Twenty 3.5 mm balls on a 27.5 mm circle carry the output of a small gearhead, and this part keeps them apart. It turns between a 26 mm flange and an outer race of 29.2 mm bore, and has 2.5 mm of room in front of the balls' plane and 3 mm behind it. Balls are put in from outside with the cage already on the flange, held by grease until the race closes over them. The output turns at 40 rpm, in grease, at up to 70 °C, and 1,500 cages are needed a year.

Filling from outside asks for plain radial windows, open outward. The cage is a ring with twenty drilled pockets of 3.6 mm, 0.1 over the ball. It is turned from C360 brass, which cuts cleanly and runs well on steel balls. The pockets are then drilled on a mandrel in an indexing jig.

Its bore is 26.4 and its outside 28.8 mm, so it clears flange and race by 0.2 mm a side and rides on the balls. At the bore the webs between pockets are still about 0.5 mm wide. A width of 4.6 mm leaves 0.5 mm beside each pocket and 0.2 mm to the front end of the room.

CAD program (build123d, mm):

```python
"""Output cage. A window cage. It is filled from outside, on the flange, before the two halves of the outer race close on the balls.
Here z = 0 is the cage's front end, and the balls' plane lies at z = 2.3."""

from build123d import *

BALL_CIRCLE = 27.5
BALLS = 20
CAGE_ID, CAGE_OD, CAGE_W, CAGE_POCKET_D = 26.4, 28.8, 4.6, 3.6


def near(vertices, *points):
    """The corners of a section that lie at these points."""
    return [vertices.sort_by_distance((*p, 0))[0] for p in points]


def tube_section(bore, outside, length, inside_edge=0, outside_edge=0):
    """Half section (radius, z) of a ring with chamfered edges."""
    with BuildSketch() as section:
        with Locations((bore / 2, 0)):
            Rectangle((outside - bore) / 2, length, align=Align.MIN)
        for d, size in ((bore, inside_edge), (outside, outside_edge)):
            if size:
                chamfer(near(section.vertices(), (d / 2, 0), (d / 2, length)), size)
    return section.sketch


with BuildPart() as cage:
    with BuildSketch(Plane.XZ):
        add(tube_section(CAGE_ID, CAGE_OD, CAGE_W))
    revolve(axis=Axis.Z)
    with Locations((0, 0, CAGE_W / 2)):
        with PolarLocations(BALL_CIRCLE / 2, BALLS):
            Cylinder(CAGE_POCKET_D / 2, CAGE_OD - CAGE_ID, rotation=(0, 90, 0), mode=Mode.SUBTRACT)

result = cage.part
```
